- The part is the shelf that carries the batteries inside a drone's round body.
- Datum: centre of its underside; x and y level.
- Four packs, 2 kg each, stand with their centres 149 mm out at 0, 90, 180 and 270°. Each is 65 mm wide radially and 190 mm long, and stands on a foam pad, 213 × 65 mm and 1 mm thick, that is glued to the deck.
- Two straps, 20 mm wide, go round each pack and the deck, 45 mm either side of the pack's middle.
- Six radial ribs below, 1.5 mm thick and 60° apart from 0°. Each has three tabs 14 mm long, centred at radii 120, 160 and 197 mm.
- A 124 mm round board must pass through the middle. A 144 mm square tray must stand there on edge.
- The body's wall is at radius 244 mm; cable pairs 8.4 mm wide rise past the deck.
- A hard landing gives 5.5 g: 108 N a pack.
- Yearly need: 200.

Ribs already hold this shelf from below, so it can be thin: 0.8 mm 5052-H32, laser-cut flat, with no bends.

A diameter of 420 mm leaves 34 mm to the wall, enough for the cables. The middle opening is 150 × 190 mm, so the 124 mm board drops through and the tray stands in it on edge.

Each rib tab has a slot 14.2 × 1.7 mm. That is 0.1 mm all round, so the ribs locate themselves before they are joined. Strap slots of 22 × 4 mm lie 34 mm either side of each pack's centreline, close to its sides, so that a strap pulls straight down.

Material that carries little is cut away: two windows of 40 × 50 mm under each pack, and a three-cornered one between neighbouring packs. Their corners are rounded. Eight slots of 42 × 11 mm stand beside the opening.

The part in FreeCAD (millimetres):

```python
"""Deck."""

import FreeCAD as App
import Part
from FreeCAD import Vector


def mirrored(x, y):
    return [(x, y), (-x, y), (-x, -y), (x, -y)]


FIT_UP = 0.1  # gap at a welded edge
DECK_D = 420
DECK_T = 0.8
OPENING = (150, 190)
SEAT_R = 149
SEAT_WINDOW = (40, 50)  # under the pads
DECK_SLOT, DECK_SLOTS = (42, 11), mirrored(85, 48) + mirrored(101, 48)
CORNER_WINDOW = [(116, 116), (162, 116), (116, 162)]
CORNER_R = 4
STRAP_Y = 45
STRAP_SLOT = (22, 4)
RIB_T = 1.5
RIB_TABS, RIB_TAB_L = (120, 160, 197), 14  # locate a rib in the deck
PACK = (65, 190, 76)
STRAP_SLOT_X = (PACK[0] + STRAP_SLOT[1]) / 2 - 0.5
STRAP_SLOTS = mirrored(STRAP_SLOT_X, STRAP_Y)

CUT_Z = -1  # cutters pass the deck by 1 mm on both sides
CUT_H = DECK_T + 2


def window(points, radius):
    """Cutter with rounded corners."""
    corners = [Vector(x, y, CUT_Z) for x, y in points]
    prism = Part.Face(Part.makePolygon(corners + corners[:1])).extrude(Vector(0, 0, CUT_H))
    return prism.makeFillet(radius, [e for e in prism.Edges if e.BoundBox.ZLength > CUT_H / 2])


def rectangle(length, width):
    x, y = length / 2, width / 2
    return [(-x, -y), (x, -y), (x, y), (-x, y)]


def slot(length, width):
    """Slot cutter, long along y."""
    r = width / 2
    y = length / 2 - r
    a, b = Vector(r, -y, CUT_Z), Vector(r, y, CUT_Z)
    c, d = Vector(-r, y, CUT_Z), Vector(-r, -y, CUT_Z)
    outline = Part.Wire([
        Part.LineSegment(a, b).toShape(),
        Part.Arc(b, Vector(0, y + r, CUT_Z), c).toShape(),
        Part.LineSegment(c, d).toShape(),
        Part.Arc(d, Vector(0, -y - r, CUT_Z), a).toShape(),
    ])
    return Part.Face(outline).extrude(Vector(0, 0, CUT_H))


def polar(shape, count):
    return [shape.rotated(Vector(0, 0, 0), Vector(0, 0, 1), i * 360 / count) for i in range(count)]


cutters = [window(rectangle(*OPENING), CORNER_R)]

deck_slot = slot(*DECK_SLOT)
cutters += [deck_slot.translated(Vector(x, y, 0)) for x, y in DECK_SLOTS]

cutters += polar(window(CORNER_WINDOW, CORNER_R), 4)

strap_slot = slot(*STRAP_SLOT)
for x, y in STRAP_SLOTS:
    cutters += polar(strap_slot.translated(Vector(SEAT_R + x, y, 0)), 4)

seat_window = window(rectangle(*SEAT_WINDOW), 2 * CORNER_R)
for y in (STRAP_Y, -STRAP_Y):
    cutters += polar(seat_window.translated(Vector(SEAT_R, y, 0)), 4)

tab_l = RIB_TAB_L + 2 * FIT_UP
tab_t = RIB_T + 2 * FIT_UP
for r in RIB_TABS:
    cutters += polar(Part.makeBox(tab_l, tab_t, CUT_H, Vector(r - tab_l / 2, -tab_t / 2, CUT_Z)), 6)

deck = Part.makeCylinder(DECK_D / 2, DECK_T).cut(cutters)

result = deck
Part.show(result)
```
